The main switch of a lawn robot sits on top of its deck and is worked by a finger from the right-hand side. It needs something to be mounted in. Origin: on the deck, at the face that the switch's body rests against; y points outward.

- Toggle switch: M6 bush along +y at z 8, with a nut 10 mm across flats outside. The body behind is 13.2 mm wide, 7.9 mm high and 9.7 mm deep. The lever's tip is 19 mm out.
- Deck bolts: M3 at x ±14, y -7, tightened from above with the switch in place.
- A finger may push the tip with 10 N in any direction.
- Open to damp air.
- One bracket a year.

An upright panel on a foot does this, printed in PETG standing on the foot. Both are 3 mm thick.

The foot is 38 x 16 mm and lies behind the panel, under the switch's body, so nothing sticks out in front to foul the nut. The body's lower side is 4 mm above the deck, which leaves 1 mm over the foot. The bolts sit outside the body with more than 4 mm between it and their heads, so a screwdriver gets straight down.

The panel is 26 mm wide at the deck, narrows upward and ends at 15 mm, just above the nut's corners. Its hole is 6.3 mm for the M6 bush.

The worst push is up or down at the lever's tip: 10 N × 19 mm = 190 N mm. Where the panel meets the foot it is 23.8 mm wide, so the stress is 190 / (23.8 × 3² / 6) = 5 MPa. That pulls across the layers, but it is low enough for them.

CAD program (CadQuery, mm):

```python
"""Switch bracket. Origin on the deck, in the panel's inner face."""

import math

import cadquery as cq

SIDES = (-1, 1)
M3_CLEAR = 3.4
DECK_TOP = 128
SWITCH_X = 28
SWITCH_Y = 72
SWITCH_Z = 136
SWITCH_PANEL = 3
SWITCH_SCREWS = [(SWITCH_X + s * 14, SWITCH_Y - 7) for s in SIDES]


def shifted(points, x, y=0):
    """Places on the rover, as seen from a piece whose origin is at x, y."""
    return [(px - x, py - y) for px, py in points]


high, wide = SWITCH_Z - DECK_TOP, 38
foot = (
    cq.Workplane("XY")
    .center(0, SWITCH_PANEL - 16 / 2)
    .rect(wide, 16)
    .extrude(SWITCH_PANEL)
    .edges("|Z")
    .fillet(2)
    .faces(">Z")
    .workplane(origin=(0, 0, 0))
    .pushPoints(shifted(SWITCH_SCREWS, SWITCH_X, SWITCH_Y))
    .hole(M3_CLEAR)
)

bottom = (wide - 12) / 2
top = bottom - (high + 7) / math.tan(math.radians(70))
upright = (
    cq.Workplane("XZ")
    .polyline([(-bottom, 0), (bottom, 0), (top, high + 7), (-top, high + 7)])
    .close()
    .moveTo(0, high)
    .circle(3.15)  # M6 bush of the toggle switch
    .extrude(-SWITCH_PANEL)
)

result = foot.union(upright)
```
